Two of these links make the outer legs of a tripod swing together as a yoke slides along the middle leg. Each link turns on two parallel upright pivots of 8 mm, 396.7 mm apart and at one level; at the leg's end only 3.0 mm of the pivot is free between its shoulder and its clip. If a castor catches while the lift is pushed along, the link takes about 1.3 kN in push or pull; it lives in site dust and damp, and the yearly need is 4,800.

The 3.0 mm at the pivot calls for thin ends, but the push calls for a stiff middle. A flat bar of 2.4 x 26.7 all the way would buckle at about 400 N.

So the link is a 17.5 mm tube with a 1.2 wall, in S235, with its ends pressed flat. Two walls make 2.4 mm, which leaves 0.6 mm of play. Each flat is 36 mm long, and the tube returns to round over another 21 mm.

The 8.3 mm holes are pierced 13 mm from the ends. Beside a hole the stress is 1,300 / (18.4 x 2.4) = 29 MPa. As the pressed ends close the tube, a 3 mm hole in the middle of its underside drains it. The link is powder-coated.

The part in FreeCAD (millimetres):

```python
"""Tie arm."""

import FreeCAD as App
import Part
from FreeCAD import Vector
from math import atan2, cos, degrees, dist, pi, radians, sin

T_MAST = 1.9
T_LUG = 4.76
VEE_X = -56
COVER_R = 3
SPACER = 5.8
COVER_OUT = COVER_R + T_MAST
BASE_R = 750
HUB_R = COVER_OUT + (SPACER - T_LUG) / 2
LUG_L = 36
LUG_HOLE = 8.3
YOKE_LUG_X = -222
TIE_D, TIE_WALL, TIE_FLAT, TIE_END, TIE_AT, VENT = 17.462, 1.2, 36, 13, 272, 3


def polar(r, angle):
    return r * cos(radians(angle)), r * sin(radians(angle))


def heading(a, b):
    return degrees(atan2(b[1] - a[1], b[0] - a[0]))


def on_vee(along, out):
    """Point by its distances along and out from a line at 30 degrees through (VEE_X, 0)."""
    (ax, ay), (ox, oy) = polar(along, 30), polar(out, 120)
    return VEE_X + ax + ox, ay + oy


HINGE = on_vee(20, HUB_R + T_LUG + LUG_L)
CASTOR = polar(BASE_R, 60)
LEG_TURN = heading(HINGE, CASTOR)
TIE_PIN = tuple(h + d for h, d in zip(HINGE, polar(TIE_AT, LEG_TURN)))
TIE_L = dist((YOKE_LUG_X, LUG_L), TIE_PIN)

length, wide = TIE_L + 2 * TIE_END, pi * (TIE_D - TIE_WALL) / 2 + TIE_WALL
neck = TIE_FLAT + 1.2 * TIE_D
middle, along_x = Vector(length / 2, 0, 0), Vector(1, 0, 0)


def slot(x, width, height):
    """Round-ended outline across the arm at x."""
    r = height / 2
    y = width / 2 - r
    a, b = Vector(x, -y, -r), Vector(x, y, -r)
    c, d = Vector(x, y, r), Vector(x, -y, r)
    return Part.Wire([
        Part.LineSegment(a, b).toShape(),
        Part.Arc(b, Vector(x, y + r, 0), c).toShape(),
        Part.LineSegment(c, d).toShape(),
        Part.Arc(d, Vector(x, -y - r, 0), a).toShape(),
    ])


def tube(less, slit):
    """The tube, from one flattened end to the other."""
    circle = Part.Wire([Part.makeCircle((TIE_D - less) / 2)])
    circle.Placement = App.Placement(
        Vector(neck, 0, 0), App.Rotation(Vector(1, 1, 1), 120)
    )
    taper = Part.makeLoft([slot(TIE_FLAT, wide - less, slit), circle], True, False)
    bore = Part.Face(circle).extrude(Vector(length - 2 * neck, 0, 0))
    return bore.fuse([taper, taper.mirror(middle, along_x)])


flat = Part.Face(slot(0, wide, 2 * TIE_WALL)).extrude(Vector(TIE_FLAT, 0, 0))
lug_hole = Part.makeCylinder(LUG_HOLE / 2, 2 * TIE_D, Vector(TIE_END, 0, -TIE_D))
flat = flat.cut(lug_hole)
drain = Part.makeCylinder(VENT / 2, TIE_D, middle, Vector(0, 0, -1))

arm = (
    tube(0, 2 * TIE_WALL)
    .cut(tube(2 * TIE_WALL, 0.05))
    .fuse([flat, flat.mirror(middle, along_x)])
    .cut(drain)
)

result = arm
Part.show(result)
```
